- End plate of a patrol robot's crossbeam. The beam swings on it, and it must end the swing at −30° and +90°.
- Datum: swing axis, y rearward, z up; outer face at x = 0.
- Bearing 20 x 32 x 7 mm, flush with the outer face.
- A fixed 8 mm steel pin on the post reaches 7 mm into the plate at 24 mm radius. Seen from the beam, it travels from −60° to +60° about the rearward direction.
- Stop load: 30 N m.
- A top plate rests at z = 32 and a floor at z = −34, each on two M4 screws at y = −4 and 33. A cover's rear wall lies at y = 44.5, with one M4 screw at z = 0.
- The cover leaves room from y = −46 to 44.5; its sloping front narrows that to −34 at z = 32.
- 100 a year.

At 24 mm radius, 30 N m becomes 1,250 N on the pin. Over 8 x 7 mm of contact that is 22 MPa, which bare 6061 bears, so an arc slot in the plate can be the stop itself and no added stop piece is needed. The slot is 8.2 mm wide and runs right through, from −60° to +60°.

The plate is 14 mm thick: 7 mm for the bearing's seat and 7 mm behind it, where a 28 mm bore leaves a lip for the outer ring. Between seat and slot 3.9 mm of metal remains. The seat is bored 0.015 mm under 32 mm to grip the ring.

I mill it from plate, with seat and slot cut from the outer face, so the stop angles refer to the true axis. The edges carry the M4 threads, two on top, two below, one behind, so this one piece ties top plate, floor and cover together. The front edge stops at y = −31, clear of the cover.

The part in FreeCAD (millimetres):

```python
"""Cheek left."""

import FreeCAD as App
import Part
from FreeCAD import Vector
from math import cos, degrees, radians, sin, tan


def tand(angle):
    return tan(radians(angle))


PITCH = {3: 0.5, 4: 0.7, 5: 0.8, 6: 1, 8: 1.25, 10: 1.5}
BEARING_6804 = (20, 32, 7)
RING_PRESS = 0.015  # N7: off a housing's bore, for an outer ring
LEAD_IN = 0.5
STOP_PIN_D = 8
STOP_R = 24
STOP_PLAY = 0.1
COVER_THREAD = 10
CHEEK_THREAD = 8
WALL = 2.5  # plastic covers
STOP_PIN_ANGLE = 30
BEAM_PAD_T = 3
BLOCK_T = 14
SEAT_LIP_D = 28
SHOULDER_RANGE = (-30, 90)
BEAM_BACK = 47
BEAM_UNDERSIDE = -39
BEAM_BOTTOM = BEAM_UNDERSIDE + BEAM_PAD_T  # underside of cover and floor; a 3 mm pad lies below them
CHEEK_FRONT = -31
CHEEK_BACK = BEAM_BACK - WALL
CHEEK_TOP = 32
CHEEK_SCREW_YS = (-4, 33)
BEAM_FLOOR_T = 2

INWARD = Vector(-1, 0, 0)


def polar(radius, angle):
    """A point in the plane x = 0, its angle measured from +y towards +z."""
    return Vector(0, radius * cos(radians(angle)), radius * sin(radians(angle)))


def stop_slot(radius, start, end):
    """For a stop pin that swings from one angle to the other, and meets the slot's ends there."""
    short = degrees(STOP_PLAY / radius)
    start, end = start + short, end - short
    half = STOP_PIN_D / 2 + STOP_PLAY
    inner, outer, middle = radius - half, radius + half, (start + end) / 2
    slot = Part.Wire([
        Part.Arc(polar(outer, start), polar(outer, middle), polar(outer, end)).toShape(),
        Part.Arc(polar(outer, end), polar(radius, end) + polar(half, end + 90), polar(inner, end)).toShape(),
        Part.Arc(polar(inner, end), polar(inner, middle), polar(inner, start)).toShape(),
        Part.Arc(polar(inner, start), polar(radius, start) + polar(half, start - 90), polar(outer, start)).toShape(),
    ])
    return Part.Face(slot).extrude(INWARD * BLOCK_T)


def tapped(point, direction, thread, depth):
    """Blind tapped hole, drilled three pitches deeper than the thread."""
    core = (thread - PITCH[thread]) / 2
    drilled = depth + 3 * PITCH[thread]
    return Part.makeCylinder(thread / 2, depth, point, direction).multiFuse([
        Part.makeCylinder(core, drilled, point, direction),
        Part.makeCone(core, 0, core / tand(59), point + direction * drilled, direction),
    ])


def bearing_seat():
    """For a 6804, from the +x face of a plate."""
    seat, width = BEARING_6804[1] - RING_PRESS, BEARING_6804[2]
    return Part.makeCylinder(SEAT_LIP_D / 2, BLOCK_T, Vector(0, 0, 0), INWARD).multiFuse([
        Part.makeCylinder(seat / 2, width, Vector(0, 0, 0), INWARD),
        Part.makeCone(seat / 2 + LEAD_IN, seat / 2, LEAD_IN, Vector(0, 0, 0), INWARD),
    ])


CHEEK_BOTTOM = BEAM_BOTTOM + BEAM_FLOOR_T


def plain_cheek():
    """Its outer face is x = 0."""
    points = [(CHEEK_FRONT, CHEEK_BOTTOM), (CHEEK_BACK, CHEEK_BOTTOM), (CHEEK_BACK, 6), (CHEEK_BACK - 1, CHEEK_TOP), (CHEEK_FRONT, CHEEK_TOP)]
    profile = Part.makePolygon([Vector(0, y, z) for y, z in points + points[:1]])
    cheek = Part.Face(profile).extrude(INWARD * BLOCK_T)
    # the corners at the top and the bottom are rounded
    corners = [e for e in cheek.Edges
               if e.BoundBox.XLength > BLOCK_T - 0.01 and abs(e.CenterOfMass.z - 6) > 1]
    cheek = cheek.makeFillet(2, corners)

    cuts = [bearing_seat()]
    for y in CHEEK_SCREW_YS:
        cuts.append(tapped(Vector(-BLOCK_T / 2, y, CHEEK_TOP), Vector(0, 0, -1), 4, CHEEK_THREAD))
        cuts.append(tapped(Vector(-BLOCK_T / 2, y, CHEEK_BOTTOM), Vector(0, 0, 1), 4, CHEEK_THREAD))
    cuts.append(tapped(Vector(-BLOCK_T / 2, CHEEK_BACK, 0), Vector(0, -1, 0), 4, COVER_THREAD))
    for tool in cuts:
        cheek = cheek.cut(tool)
    return cheek


SHOULDER_SWEEP = [STOP_PIN_ANGLE - angle for angle in SHOULDER_RANGE[::-1]]


def make_cheek_left():
    """The post's pin runs in its slot, which ends the beam's swing."""
    return plain_cheek().cut(stop_slot(STOP_R, *SHOULDER_SWEEP)).removeSplitter()


result = make_cheek_left()
Part.show(result)
```
